Each spray gun has two hand-set air adjusters. This piece closes the port in the body and carries the spindle.

From the body's flat face, outward positive: the port is M10 × 1, tapped to -12 mm. This piece is screwed into it with anaerobic adhesive, which seals and locks the thread. The spindle is put in from the inner end. Its 6.4 mm barrel has an O-ring, 5 mm bore and 1 mm cord, in a 5 mm groove from -6.4 to -5 mm. The barrel ends in a shoulder at -4 mm, followed by an M5 × 0.5 male thread up to +5 mm. These are its fully open positions; it screws inward by 2.5 mm. A knob with a 7 mm neck is fixed to the spindle, with its underside at +5 mm when open.

Air at 5 bar must never push the spindle out, even with the knob lost. Two per gun make 60,000 a year.

The spindle has to be trapped from inside, so the bore is stepped: 6.6 mm from the inner end up to a floor at -4 mm, then M5 × 0.5. The floor meets the spindle's shoulder and takes the 17 N that 5 bar puts on the bore, whether the knob is there or not.

The 6.6 mm bore squeezes the 1 mm cord into 0.8 mm, or 20%. A 60 degree lead at its mouth keeps the ring from being cut, and the ring stays in the full bore through the 2.5 mm stroke.

The M5 thread ends at +1.5 mm. Above it a 7.2 mm pocket lets the knob's neck sink in, with 1 mm to spare at the end of the stroke. The 12 mm hexagon is 5.2 mm thick, and the M10 thread has a relief so that it seats on the face. It is turned from C360 brass hexagon bar, reamed, tapped and nickel plated.

CAD program (CadQuery, mm):

```python
"""Adjuster nut."""

from math import cos, radians, tan
import cadquery as cq


def point(d, angle=118):
    """The height of a cone of that diameter, such as a drill's point."""
    return d / 2 / tan(radians(angle / 2))


M10 = (10, 1)
M5 = (5, 0.5)
NUT_AF, NUT_HEX = 12, 5.2
SMALL_NECK_D = 7
NUT_LENGTH, NUT_POCKET_D, NUT_POCKET = 10.5, SMALL_NECK_D + 0.2, 1.5  # the knob's neck sinks into the pocket
NUT_BORE, NUT_FLOOR = 6.6, -4  # the floor is the spindle's outer stop


def turned(*corners):
    """A solid round Z through corners (diameter, z), closed along the axis."""
    points = [(0, corners[0][1]), *[(d / 2, z) for d, z in corners if d], (0, corners[-1][1])]
    return cq.Workplane("XZ").polyline(points).close().revolve(360, (0, 0, 0), (0, 1, 0))


def rod(d, start, end):
    return cq.Workplane("XY", origin=(0, 0, start)).circle(d / 2).extrude(end - start)


def core(thread):
    """The diameter of a thread's relief and of its first chamfer."""
    return round(thread[0] - 1.4 * thread[1], 1)


def relief(thread):
    return round(max(1.5 * thread[1], 1.5), 1)


def stud(thread, shoulder, end, relieved=True):
    """A male thread with a chamfer at its end, and a relief or a run-out at its shoulder."""
    d, way = thread[0], 1 if end > shoulder else -1
    start = shoulder + way * relief(thread)
    neck = [(core(thread), shoulder), (core(thread), start), (d, start)] if relieved else [(d, shoulder)]
    return turned(*neck, (d, end - way * (d - core(thread)) / 2), (core(thread), end))


def hexagon(af, low, high):
    """A length of hexagon bar with its corners turned off at 30 degrees."""
    rise = 0.11 * af * tan(radians(30))
    return (
        cq.Workplane("XY", origin=(0, 0, low))
        .polygon(6, af / cos(radians(30)))
        .extrude(high - low)
        .intersect(turned((0.96 * af, low), (1.18 * af, low + rise), (1.18 * af, high - rise), (0.96 * af, high)))
    )


nut = (
    hexagon(NUT_AF, 0, NUT_HEX)
    .union(stud(M10, 0, -NUT_LENGTH))
    .cut(turned((NUT_BORE + 0.6, -NUT_LENGTH), (NUT_BORE, point(0.6, 60) - NUT_LENGTH), (NUT_BORE, NUT_FLOOR)))
    .cut(rod(M5[0], NUT_FLOOR, NUT_POCKET))
    .cut(rod(NUT_POCKET_D, NUT_POCKET, NUT_HEX))
)

result = nut
```
